We need the pawl that locks a stand-up wheelchair's carriage at one of six heights. Measure from its pivot, a 10 mm pin across the machine, x rearward and z up.

The carriage plate is 8 mm thick, with its front face at x −4. Its windows are 12 wide and 16 high, 25 mm apart. The upper edge of the window in use rests on the pawl at z 202, with 1.5 kN downward. A window may stand 3.5 mm to one side. At the lowest height the plate comes down to z 53, and a cover behind x 10 to z 44.

The pawl must not open under load, only after the carriage has been raised. It must be free at 2 mm, which is all that a stop allows at the top height. A coil spring, 11 mm inside and 26 long when free, pushes it rearward at z 45 from a seat at x −36. A fixed panel at x −31.5 limits the swing. The hand lever is a 10 mm round bar whose axis passes x 24, z 34 and drops 5° rearward. The pin leaves 8.7 mm of width. Damp rooms; 500 a year.

The load comes down at x 0, the middle of the carriage plate, straight over the pivot, so it doesn't try to turn the pawl. The shank has to stay ahead of the plate, so it runs 12 mm off that line. I make it 12 deep in 8 mm S355: 18 N·m over 192 mm³, plus direct compression, is about 110 MPa.

The tooth is 12 high. Behind the plate it ends in a hook 1.5 mm tall, which blocks opening until the carriage is raised 1.6 mm, as the hook rises 0.1 mm in its swing. That leaves 0.4 of the 2 mm. Bevels of 2.5 mm at 45° on both sides of the nose, with 2 mm of play each side, let it find a window 4.5 mm off.

The shank's front at x −18 leaves 13.5 mm to the panel, and the nose needs 11 to get clear. A small nub centres the spring, and a notch seats the lever for welding.

The profile is laser-cut. The bevels are ground, the bore is reamed to 10.05, and the pawl is zinc plated with its lever on.

The part in OpenSCAD (millimetres):

```openscad
/*
Pawl, drawn flat: x runs rearward, y up and z across the machine.

The pivot is at (80, 150), so the brief's x is x - 80 here, and its z is y - 150.
*/

$fn = 96;
eps = 0.01;

COLUMN_X = 47;
RAIL_SEAT = 1;
RAIL_X = COLUMN_X - RAIL_SEAT;
THICK_T = 8;
BLOCK_H = 30;
LATCH = [80, 150];
TOOTH_Z = 352;
TOOTH_H = 12;
// it stands behind the carriage plate, so that a loaded pawl can't open
HOOK_L = 3;
HOOK_H = 1.5;
HOOK_GAP = 0.5;
TOOTH_LEAD = 2.5;  // a bevel at 45 degrees on each side of the nose leads the tooth into its window
LEVER_AT = [104, 184];
LEVER_DROOP = 5;
LEVER_D = 10;
LEVER_SEAT = 12;
PAWL_X = 62;
PAWL_BORE = 10.05;
SPRING_Z = 195;
CARRIAGE_X = RAIL_X + BLOCK_H;
CHEEK_X = CARRIAGE_X + THICK_T;

// A point of a link whose own x axis rises by angle from origin.
function turned(origin, angle, point) =
    let (c = cos(angle), s = sin(angle))
    origin + [c * point[0] - s * point[1], s * point[0] + c * point[1]];

function on_lever(along, up) = turned(LEVER_AT, -LEVER_DROOP, [along, up]);

function xy(c) = [c[0], c[1]];
function unit(v) = v / norm(v);

// The arc of radius r that rounds corner p between its neighbours a and b.
function rounded(a, p, b, r) =
    let (
        u = unit(a - p),
        v = unit(b - p),
        half = acos(u * v) / 2,
        centre = p + unit(u + v) * r / sin(half),
        from = p + u * r / tan(half) - centre,
        start = atan2(from[1], from[0]),
        sweep = (cross(u, v) < 0 ? 1 : -1) * (180 - 2 * half),
        n = max(2, ceil(abs(sweep) / 360 * $fn))
    )
    [for (i = [0 : n]) centre + r * [cos(start + sweep * i / n), sin(start + sweep * i / n)]];

// Corners are [x, y] or, when rounded, [x, y, radius].
module outline(corners) {
    n = len(corners);
    polygon([
        for (k = [0 : n - 1])
            let (c = corners[k])
            each len(c) > 2
                ? rounded(xy(corners[(k + n - 1) % n]), xy(c), xy(corners[(k + 1) % n]), c[2])
                : [c]
    ]);
}

// Round holes, to be cut from a profile.
module holes(places, d) {
    for (p = places) translate(p) circle(d = d);
}

bevelled = true;

x = LATCH[0];
z = LATCH[1];
r = LEVER_D / 2;

// the lever is welded into it
seat = [
    on_lever(0, -r - 6),
    on_lever(0, -r),
    on_lever(-LEVER_SEAT, -r),
    on_lever(-LEVER_SEAT, r + 2)
];
hook = [
    [CHEEK_X + HOOK_L, TOOTH_Z - TOOTH_H, 2],
    [CHEEK_X + HOOK_L, TOOTH_Z + HOOK_H, 1],
    [CHEEK_X + HOOK_GAP, TOOTH_Z + HOOK_H],
    [CHEEK_X + HOOK_GAP, TOOTH_Z]
];

module profile() {
    difference() {
        outline([
            [PAWL_X, z - 15, 13],
            [x + 15, z - 15, 13],
            [x + 15, seat[0][1] - 8, 5],
            each seat,
            [CARRIAGE_X - 2, LEVER_AT[1] + 10, 6],
            [CARRIAGE_X - 2, TOOTH_Z - TOOTH_H, 1],
            each hook,
            [CARRIAGE_X, TOOTH_Z],
            [CARRIAGE_X, TOOTH_Z + 6, 1],
            [PAWL_X, TOOTH_Z + 6, 2],
            [PAWL_X, SPRING_Z + 3],
            [PAWL_X - 5, SPRING_Z + 3, 1],
            [PAWL_X - 5, SPRING_Z - 3, 1],
            [PAWL_X, SPRING_Z - 3]
        ]);
        holes([LATCH], PAWL_BORE);
    }
}

module nose_bevels() {
    nose = CHEEK_X + HOOK_L;
    flank = THICK_T / 2;
    translate([0, TOOTH_Z, 0])
        rotate([90, 0, 0])
            linear_extrude(height = 4 * TOOTH_H, center = true)
                for (side = [-1, 1])
                    polygon([
                        [nose + eps, side * (flank - TOOTH_LEAD - eps)],
                        [nose + eps, side * (flank + eps)],
                        [nose - TOOTH_LEAD - eps, side * (flank + eps)]
                    ]);
}

module pawl() {
    difference() {
        linear_extrude(height = THICK_T, center = true) profile();
        if (bevelled) nose_bevels();
    }
}

pawl();
```
